- Job: the sliding jaw of a bench vise, drawn against the work by a screw.
- Datum: its gripping face x = 0, positive towards the fixed jaw; bench z = 0.
- Guide: a tunnel 44 mm square, floor z = 22, corner radius 1 mm. Its roof and sides guide from 16.5 mm behind the fixed gripping face; the jaw must still be guided at 125 mm opening. Closed, nothing may pass x = 190.
- A fixed nut 24 mm wide, top z = 53, stands on the tunnel floor and must pass inside the jaw's slide.
- Screw: axis z = 41, thread 16 mm. A 22 mm thrust washer bears at x = -46. Behind, a 21.5 mm spring seats at x = -34, held by a clip that is pushed on from below.
- Jaw plate: 125 x 16 mm, back at x = -9, lower edge z = 96; M5 screws at y = ±37.5, z = 104.
- Load: 12 kN at z = 104.
- Indoors, filings; 4,000 yearly.

The load sits 63 mm above the screw, so the slide's root must carry 12 kN x 63 mm = 756 N·m. I cast jaw and slide in one, in grey iron, sand moulded round a channel core and painted except where machined.

The slide is an inverted U, 41 mm wide with 6.5 mm walls and 10.8 mm of metal over the channel. Bending gives about 88 MPa tension in the throat and 151 MPa compression at the lower edges. The 28 mm channel clears the nut by 2 mm a side, and its open underside lets the clip in.

The slide is milled only on its top, lower edges and a raised band each side, to 43.8 mm for 0.2 mm play. The throat dips just below the slide's top, so the cutter leaves no step. The tail reaches about x = 167 at the bands, which leaves 26 mm guided at full opening.

The front wall is bored 16.5 mm to pass the thread and spot-faced 23 mm for the washer. The plate rests on a milled step.

The part in CadQuery (millimetres):

```python
"""Moving jaw."""

import math
import cadquery as cq

JAW_W = 125
JAW_TOP = 112
DRAFT, STOCK, FILLET, EDGE = 1, 2, 3, 1.2
OVERSIZE = 400  # of blanks and cutters that are trimmed afterwards
PLATE_T, PLATE_H = 9, 16
STEP_Z, PLATE_Z = JAW_TOP - PLATE_H, JAW_TOP - PLATE_H / 2
PLATE_SCREWS = (-37.5, 37.5)
M5 = 5
M5_CORE = 4.2
M5_TAPPED, M5_DRILLED = 9.5, 10.8
TUNNEL_W, TUNNEL_H, TUNNEL_R, FLOOR_Z, PLAY = 44, 44, 1, 22, 0.2
SLIDE_TOP, BAND_W = FLOOR_Z + TUNNEL_H - PLAY, TUNNEL_W - PLAY
AXIS_Z = 41
BAR_H = 26
BAR_Z = 98
MOVING_BAR = (-23, -4.5)
SLIDE_W, FRONT_X, BAND_X, BAND_Z = 41, -49, 1, 55
RUN_OUT_X, RUN_OUT_D = 6.5, 20  # where the cutter leaves the bands
MOVING_THROAT = [(6, SLIDE_TOP + STOCK), (-17, 78), (-14, 87)]  # dips below the slide's top, so that the cutter leaves no step
MOVING_BACK = [(-18, 107), (-36, 94), (-49, 69)]
MOVING_CREST = (-10, 106)  # upper corner of the casting, buried in the jaw bar
MOVING_FLANK = [(-15, -60), (-36, -41), (-47, -19.5)]
MOVING_UNDER = [(-19.5, 64), (-33, 80), (-61, 88)]
HOOD = [(-54, 63), (-54, 59), (FRONT_X, 55.5)]
TAIL = [(172.5, FLOOR_Z - STOCK), (167.5, BAND_Z), (167.5, SLIDE_TOP + STOCK)]
SEAT_X, SEAT_D, WALL_T, JOURNAL_HOLE = -46, 23, 12, 16.5
CHANNEL_W, CHANNEL_TOP = 28, 55


def drafted(outline, width):
    """The near half of a cast feature: its side outline, drawn out from the parting with draft."""
    return cq.Workplane("XZ").placeSketch(outline).extrude(width / 2, taper=DRAFT)


def circle_through(points):
    """Centre and radius of the circle through three points."""
    arc = cq.Edge.makeThreePointArc(*[cq.Vector(x, y, 0) for x, y in points])
    centre = arc.arcCenter()
    return centre.x, centre.y, arc.radius()


def flank(taper, under, width):
    """The near side of a casting, oversize: a flat wall and the cheek that spreads from it to the jaw's width."""
    cheek = (
        cq.Workplane("XY")
        .moveTo(*taper[0])
        .threePointArc(taper[1], taper[2])
        .lineTo(taper[2][0], 0)
        .lineTo(0, 0)
        .lineTo(0, taper[0][1])
        .close()
        .extrude(JAW_TOP)
    )
    spread = (
        cq.Workplane("YZ")
        .moveTo(*under[0])
        .threePointArc(under[1], under[2])
        .lineTo(under[2][0], JAW_TOP)
        .lineTo(0, JAW_TOP)
        .lineTo(0, under[0][1])
        .close()
        .extrude(JAW_W, both=True)
    )
    wall = (
        cq.Workplane("XY")
        .box(OVERSIZE, width / 2, OVERSIZE, centered=(True, False, False))
        .translate((0, -width / 2, JAW_TOP - OVERSIZE))
    )
    seams = cq.selectors.BoxSelector(
        (-JAW_W / 2, -width / 2 - 0.1, 0), (-1, -width / 2 + 0.1, JAW_TOP - 1)
    )
    return cheek.intersect(spread).union(wall).edges(seams).fillet(FILLET)


def jaw_bar(start, end):
    section = (
        cq.Sketch()
        .push([((start + end) / 2, BAR_Z)])
        .rect(end - start, BAR_H)
        .reset()
        .vertices()
        .fillet(2.2)
    )
    return drafted(section, JAW_W).faces("<Y").edges().fillet(1)


def plate_seat(way):
    """The step for a jaw plate with its two tapped holes; way points into the casting."""
    step = (
        cq.Workplane("XY")
        .box(2 * PLATE_T, JAW_W + 2, 2 * PLATE_H, centered=(True, True, False))
        .translate((0, 0, STEP_Z))
    )
    screws = cq.Workplane("YZ", origin=(way * PLATE_T, 0, PLATE_Z)).pushPoints([(y, 0) for y in PLATE_SCREWS])
    tapped = screws.circle(M5 / 2).extrude(way * M5_TAPPED)
    drilled = screws.circle(M5_CORE / 2).extrude(way * M5_DRILLED)
    return step.union(tapped).union(drilled)


def jaw_side():
    """The near half of the jaw's side outline, with draft."""
    x, z, radius = circle_through(MOVING_BACK)
    outline = (
        cq.Workplane("XY")
        .moveTo(x, z + radius)
        .threePointArc(MOVING_BACK[1], MOVING_BACK[2])
        .polyline(
            [*HOOD, (FRONT_X, FLOOR_Z - STOCK), (TAIL[1][0], FLOOR_Z - STOCK), (TAIL[1][0], z + radius)],
            includeCurrent=True,
        )
        .close()
    )
    hood = cq.selectors.BoxSelector((HOOD[0][0] - 1, AXIS_Z, -1), (FRONT_X + 1, JAW_TOP, 1))
    body = drafted(cq.Sketch().face(outline.val()).vertices(hood).fillet(2), JAW_W)

    # Sloping end of the tail
    slope_end = (2 * TAIL[1][0] - TAIL[0][0], 2 * TAIL[1][1] - TAIL[0][1])
    toe = [(0, TAIL[0][1]), TAIL[0], slope_end, (0, slope_end[1]), (0, TAIL[0][1])]
    body = body.union(drafted(cq.Sketch().polygon(toe), JAW_W))

    # Space above the slide and the throat that leads up from it
    space = (
        cq.Workplane("XZ")
        .polyline(
            [
                (MOVING_CREST[0], TAIL[2][1]),
                (OVERSIZE, TAIL[2][1]),
                (OVERSIZE, JAW_TOP),
                (FRONT_X, JAW_TOP),
                (FRONT_X, MOVING_CREST[1]),
                MOVING_CREST,
            ]
        )
        .close()
        .extrude(OVERSIZE, both=True)
    )
    x, z, radius = circle_through(MOVING_THROAT)
    spread = JAW_W * math.tan(math.radians(DRAFT))
    throat = cq.Solid.makeCone(
        radius + spread, radius - spread, 2 * JAW_W, cq.Vector(x, -JAW_W, z), cq.Vector(0, 1, 0)
    )
    return body.cut(space).cut(cq.Workplane(obj=throat))


def jaw_casting():
    # Raised guide band
    band = (
        cq.Workplane("XZ", origin=(0, -SLIDE_W / 2, 0))
        .moveTo(BAND_X, BAND_Z - 1)
        .rect(TAIL[0][0], TUNNEL_H / 2, centered=False)
        .extrude((BAND_W - SLIDE_W) / 2 + STOCK, taper=45)
    )
    casting = flank(MOVING_FLANK, MOVING_UNDER, SLIDE_W).union(band).intersect(jaw_side())
    # The rounding runs on from the hood along the whole back and front
    hood_edge = (HOOD[0][0], -SLIDE_W / 2, (HOOD[0][1] + HOOD[1][1]) / 2)
    casting = casting.edges(cq.selectors.NearestToPointSelector(hood_edge)).fillet(EDGE)
    casting = casting.union(jaw_bar(*MOVING_BAR))
    # Seam between the bar and the back
    bar_seam = (MOVING_BAR[0], -JAW_W / 5, 104)
    casting = casting.edges(cq.selectors.NearestToPointSelector(bar_seam)).fillet(1)
    return casting.mirror("XZ", union=True)


def channel(run_out):
    """The cored hollow of the slide, carried run_out past its open underside and tail."""
    height = CHANNEL_TOP - FLOOR_Z + run_out
    return (
        cq.Workplane("YZ", origin=(SEAT_X + WALL_T, 0, 0))
        .moveTo(0, CHANNEL_TOP - height / 2)
        .rect(CHANNEL_W, height)
        .extrude(TAIL[0][0] + run_out - SEAT_X - WALL_T)
        .edges("|X and >Z")
        .fillet(CHANNEL_W / 2 - 1)
        .faces("<X")
        .edges("not <Z")
        .fillet(FILLET)
    )


jaw = jaw_casting().cut(channel(2 * STOCK))
below = (
    cq.Workplane("XY")
    .box(OVERSIZE, OVERSIZE, OVERSIZE, centered=(True, True, False))
    .translate((0, 0, FLOOR_Z - OVERSIZE))
)
jaw = jaw.cut(below)

# Top and bands of the slide
top = (
    cq.Workplane("XY")
    .box(TAIL[0][0], 2 * BAND_W, 2 * STOCK, centered=(False, True, False))
    .translate((0, 0, SLIDE_TOP))
)
bands = (
    cq.Workplane("XY", origin=(0, 0, AXIS_Z))
    .pushPoints([(TAIL[0][0], y) for y in (-(BAND_W + RUN_OUT_D) / 2, (BAND_W + RUN_OUT_D) / 2)])
    .slot2D(2 * (TAIL[0][0] - RUN_OUT_X) + RUN_OUT_D, RUN_OUT_D)
    .extrude(TUNNEL_H)
)
jaw = jaw.cut(top).cut(bands)
jaw = jaw.edges("|X").filter(lambda e: abs(e.Center().z - SLIDE_TOP) < PLAY).chamfer(TUNNEL_R)

jaw = jaw.cut(plate_seat(-1))
front = cq.Workplane(cq.Plane(origin=(FRONT_X, 0, AXIS_Z), xDir=(0, 1, 0), normal=(-1, 0, 0)))
jaw = jaw.copyWorkplane(front).cboreHole(JOURNAL_HOLE, SEAT_D, SEAT_X - FRONT_X, WALL_T + FILLET)

result = jaw
```
